- Reinforces one of the two ears that hold a leg cylinder's upper pin on a crane's leg.
- The ear is 6.35 mm plate, rounded to 52 mm radius about the pin. Its outer face is 46.8 mm from the leg's middle plane.
- The pin is 30 mm in diameter. It must be free to shift 5 mm along the leg, because a switch reads that movement.
- The pin's head, 44.5 mm in diameter, bears on this piece, 56.4 mm from the middle plane. The pin is kept from turning at its other end.
- Load: 80 kN from the cylinder, shared by two ears, almost along the leg and towards the upper end of the pin's travel.
- Outdoors, muddy.
- 80 a year.

With 40 kN on each ear, the 6.35 mm plate alone would be pressed with 40,000 / (30 × 6.35) = 210 MPa by a pin that keeps shifting. A ring of 9.53 mm S355 brings that down to 84 MPa, and also fills the distance to the pin's head exactly.

It is laser cut, 66 mm across, with a slot 30.3 mm wide that gives the pin its 5 mm. The outline is centred on the slot and not on the resting pin, so 15 mm of metal remains at either end.

The head still covers the slot wherever the pin stands. Round the ring, at least 16 mm of ear is left for the weld.

The model, in build123d:

```python
"""Ear ring."""

from build123d import *

T10 = 9.53
PIN_PLAY = 0.3  # a pin in a laser-cut lug
PIN_FLAT = 0.45  # times its diameter, from a pin's axis to the flat that keeps it from turning in its lugs
LEG_PIN_D = 30
LOST_MOTION = 5


def pin_slot(d, play, keyed):
    """For a pin at the origin that may move along y; the keyed one takes its flat, which faces x."""
    r, x = (d + PIN_PLAY) / 2, PIN_FLAT * d + PIN_PLAY / 2
    with BuildSketch() as slot:
        SlotCenterPoint((0, play / 2), (0, play), 2 * r)
        if keyed:
            with Locations((x, 0)):
                Rectangle(d, 2 * d, align=(Align.MIN, Align.CENTER), mode=Mode.SUBTRACT)
    return slot.sketch


keyed = False

with BuildPart() as ring:
    with BuildSketch():
        with Locations((0, LOST_MOTION / 2)):
            Circle(33)
        add(pin_slot(LEG_PIN_D, LOST_MOTION, keyed), mode=Mode.SUBTRACT)
    extrude(amount=T10)

result = ring.part
```
